- Middle gear of a toy's gearbox. It takes the drive from one pinion, turns a shaft, and passes drive on to a second gear further along.
- Datum: the step of the shaft, x = 0; mm. The shaft is 2.0 diameter before it, and narrows from there in a 45° cone to 1.5 at x = 0.25.
- Input: 8 teeth, module 0.4, shifted +0.3, 8.8 away, x = 0.1 to 1.8. Reduction 4.5 to 1.
- Output: 21 teeth, module 0.4, shifted −0.3, 6.0 away, x = 9.3 to 10.7. Reduction 21 to 9.
- Ends: a fixed plate at x = −0.1, a swinging arm at x = 10.9.
- Between the two meshes other gears leave a radius of 3.2.
- Torque up to 3.2 mN m at motor stall, both directions; about 890 rpm.
- A little grease, indoors, quiet enough for a toy.
- 200,000 a year.

The ratios fix 36 teeth at the input and 9 at the output. One moulding carries both, so only one press fit has to hold the torque. Acetal suits small teeth with little grease.

The wheel is 1.2 mm wide, inside the pinion's width. A 4.7 mm hub carries the small teeth out to their mate; it is slightly wider than they are, so it closes their inner end, and it keeps well inside the 3.2 mm radius. The small teeth are shifted out by 0.3 module, which thickens their roots and leaves 0.7 mm of wall over the bore. At stall they carry 3.2 / 1.8 = 1.8 N on 1.4 mm of face. Taken at the tip of one tooth, with a lever of 0.81 mm over a root 0.54 mm thick, that is 6 × 1.8 × 0.81 / (1.4 × 0.54²) = 21 MPa, a third of acetal's yield stress of about 65 MPa.

The bore is 1.46 mm, pressed on until its chamfer seats on the shaft's step. A pad 3.4 mm across and 0.2 mm high takes the thrust on the plate, close to the axis where friction costs least.

The part in FreeCAD (millimetres):

```python
"""Middle gear, along z. Pressed home on the shaft's step, which is at z = -8.1 here and x = 0 in the brief. Its small teeth drive the gear of 21."""

import math
import FreeCAD as App
import Part
from FreeCAD import Vector

DRAFT = 0.7  # degrees, on ribs, posts and pockets
LEAD_IN = 0.3
TIGHT = 0.04
AXLE_D = 1.5
FINE = 0.4
SHIFT = 0.3
BACKLASH = 0.08
PRESSURE_ANGLE = 20
PINION_UNDER = 12
SECOND_TEETH = 36
SUN_TEETH = 9
SECOND_X = (-8.1, -7.9, -6.7, 0.7, 2.7)
BOSS = 3.4
SECOND_HUB = 4.7


def tan(degrees):
    return math.tan(math.radians(degrees))


def post(d, root, tip):
    """A drafted round post along z; d holds at its tip."""
    height = abs(tip - root)
    return Part.makeCone(d / 2 + height * tan(DRAFT), d / 2, height, Vector(0, 0, root), Vector(0, 0, tip - root))


def bore(d, mouth, end):
    """A hole along z with a lead-in at its mouth."""
    way = math.copysign(1, end - mouth)
    lead = min(LEAD_IN, d / 5)
    outline = [(0, mouth), (d / 2 + lead, mouth), (d / 2, mouth + way * lead), (d / 2, end), (0, end), (0, mouth)]
    profile = Part.Face(Part.makePolygon([Vector(r, 0, z) for r, z in outline]))
    return profile.revolve(Vector(0, 0, 0), Vector(0, 0, 1), 360)


def teeth(count, module=FINE):
    """Involute teeth, the first on +x."""
    pinion = count < PINION_UNDER
    shift, pitch, angle = SHIFT if pinion else -SHIFT, module * count / 2, math.radians(PRESSURE_ANGLE)
    base, root, tip = pitch * math.cos(angle), pitch + module * (shift - 1.25), pitch + module * (shift + (0.85 if pinion else 1))
    half = (module * (math.pi / 2 + 2 * shift * math.tan(angle)) - (BACKLASH if pinion else 0)) / (2 * pitch) + math.tan(angle) - angle
    middle = (base + tip) / 2

    def flank(k, side, r):
        roll = math.acos(min(base / r, 1))
        turn = 2 * math.pi * k / count + side * (half - math.tan(roll) + roll)
        return Vector(r * math.cos(turn), r * math.sin(turn), 0)

    edges = []
    for k in range(count):
        edges += [
            Part.LineSegment(flank(k, -1, root), flank(k, -1, base)).toShape(),
            Part.Arc(*(flank(k, -1, r) for r in (base, middle, tip))).toShape(),
            Part.LineSegment(flank(k, -1, tip), flank(k, 1, tip)).toShape(),
            Part.Arc(*(flank(k, 1, r) for r in (tip, middle, base))).toShape(),
            Part.LineSegment(flank(k, 1, base), flank(k, 1, root)).toShape(),
            Part.LineSegment(flank(k, 1, root), flank((k + 1) % count, -1, root)).toShape(),
        ]
    return Part.Face(Part.Wire(edges))


def toothed(count, z0, z1):
    return teeth(count).translated(Vector(0, 0, z0)).extrude(Vector(0, 0, z1 - z0))


pad, back, face, hub, end = SECOND_X
gear = toothed(SECOND_TEETH, back, face).multiFuse([
    toothed(SUN_TEETH, hub, end),
    post(BOSS, back, pad),
    post(SECOND_HUB, face, hub),
]).removeSplitter()
gear = gear.cut(bore(AXLE_D - TIGHT, pad, end))

result = gear
Part.show(result)
```
